We need 1,200 small idler gears a year, three for each planetary reducer. Each meshes with an 18-tooth sun and a fixed 72-tooth ring of module 0.6, both on one axis, and circles 13.5 mm from that axis on a 6 mm pin with a 6 x 9 x 10 needle cage between two washers whose inner faces are 10.2 mm apart. At peak each mesh passes 494 N, so the pin carries 990 N; the gear turns at 1,600 rpm on its pin in grease, reverses often, and should add as little lost motion as it can.

Ring and sun leave (72 - 18) / 2 = 27 teeth. The width is 10 mm, which leaves the 0.2 mm of float between the washers.

With 494 N from the sun, the flank pressure is about 1,300 MPa. That calls for a hard surface, so the gear is turned and hobbed in 16MnCr5 and then case-hardened.

The 9 mm bore is itself the needles' outer raceway. It is ground after hardening, and so are both faces. Without a separate ring, 2.85 mm of steel remains between the bore and the tooth roots.

The program draws the hardened gear, with teeth 0.008 mm thin at the pitch circle. The quench swells the gear and leaves it oval, which thickens its teeth by up to 0.012 mm, so they are hobbed 0.020 mm thin and only the thickest end at the drawn size. With 0.008 mm taken off the mating gear, each mesh has 0.016 mm of backlash at those teeth. At teeth that did not swell it is up to 0.028 mm with the ring, and up to 0.032 mm with the sun, which is hardened too and hobbed another 0.004 mm thin for it. That is more lost motion than the gear need add, so with unground flanks it misses the brief. To hold 0.016 mm all round, the hob must leave stock and the flanks of gear and sun be ground after hardening, on a gear grinder. A 0.3 mm chamfer at the bore eases assembly over the needles.

CAD program (CadQuery, mm):

```python
"""Planet."""

import math
import cadquery as cq

SMALL_EDGE = 0.3
PRESSURE_ANGLE = 20
STAGE_MODULE = 0.6
PLANET_TEETH = 27
STAGE_BACKLASH = 0.008
PLANET_W = 10
PLANET_BORE = 9


def tip_d(module, teeth):
    return module * (teeth + 2)


PLANET_OUTSIDE = [(tip_d(STAGE_MODULE, PLANET_TEETH), 0, SMALL_EDGE), (tip_d(STAGE_MODULE, PLANET_TEETH), PLANET_W, SMALL_EDGE)]
PLANET_INSIDE = [(PLANET_BORE, 0, SMALL_EDGE), (PLANET_BORE, PLANET_W, SMALL_EDGE)]


def chamfered(corners):
    """The (radius, z) points of a closed contour, with its chamfers cut."""
    points = []
    for k, (d, z, *size) in enumerate(corners):
        if not size:
            points.append((d / 2, z))
            continue
        for other in (corners[k - 1], corners[(k + 1) % len(corners)]):
            dr, dz = (other[0] - d) / 2, other[1] - z
            share = size[0] / math.hypot(dr, dz)
            points.append((d / 2 + share * dr, z + share * dz))
    return points


def half_section(outside, inside=None):
    """The sketch that a turned piece is revolved from."""
    inside = inside or [(0, outside[0][1]), (0, outside[-1][1])]
    return cq.Workplane("XZ").polyline(chamfered([*outside, *inside[::-1]])).close()


def half_tooth(module, teeth, backlash, r):
    """Half the angle that an involute tooth fills at radius r, in radians."""
    alpha = math.radians(PRESSURE_ANGLE)
    at_r = math.acos(min(1, module * teeth / 2 * math.cos(alpha) / r))
    return (math.pi * module / 2 - backlash) / (module * teeth) + math.tan(alpha) - alpha - math.tan(at_r) + at_r


def tooth_gaps(module, teeth, backlash, width):
    """The gaps of a spur gear that has a tooth on +x."""
    pitch_r = module * teeth / 2
    start = max(pitch_r - module, pitch_r * math.cos(math.radians(PRESSURE_ANGLE)))
    radii = [start + (pitch_r + 1.2 * module - start) * (k / 6) ** 2 for k in range(7)]
    flank = [(r, math.pi / teeth - half_tooth(module, teeth, backlash, r)) for r in radii]
    left, right = ([(r * math.cos(a), side * r * math.sin(a)) for r, a in flank] for side in (1, -1))
    gap = (
        cq.Workplane("XY")
        .spline(left)
        .lineTo(*right[-1])
        .spline(right[::-1])
        .threePointArc((pitch_r - 1.25 * module, 0), left[0])
        .close()
        .extrude(width)
        .val()
    )
    return (
        cq.Workplane("XY")
        .polarArray(0, 180 / teeth, 360, teeth)
        .eachpoint(lambda loc: gap.moved(loc))
    )


planet = (
    half_section(PLANET_OUTSIDE, PLANET_INSIDE)
    .revolve(360, (0, 0, 0), (0, 1, 0))
    .cut(tooth_gaps(STAGE_MODULE, PLANET_TEETH, STAGE_BACKLASH, PLANET_W))
)

result = planet
```
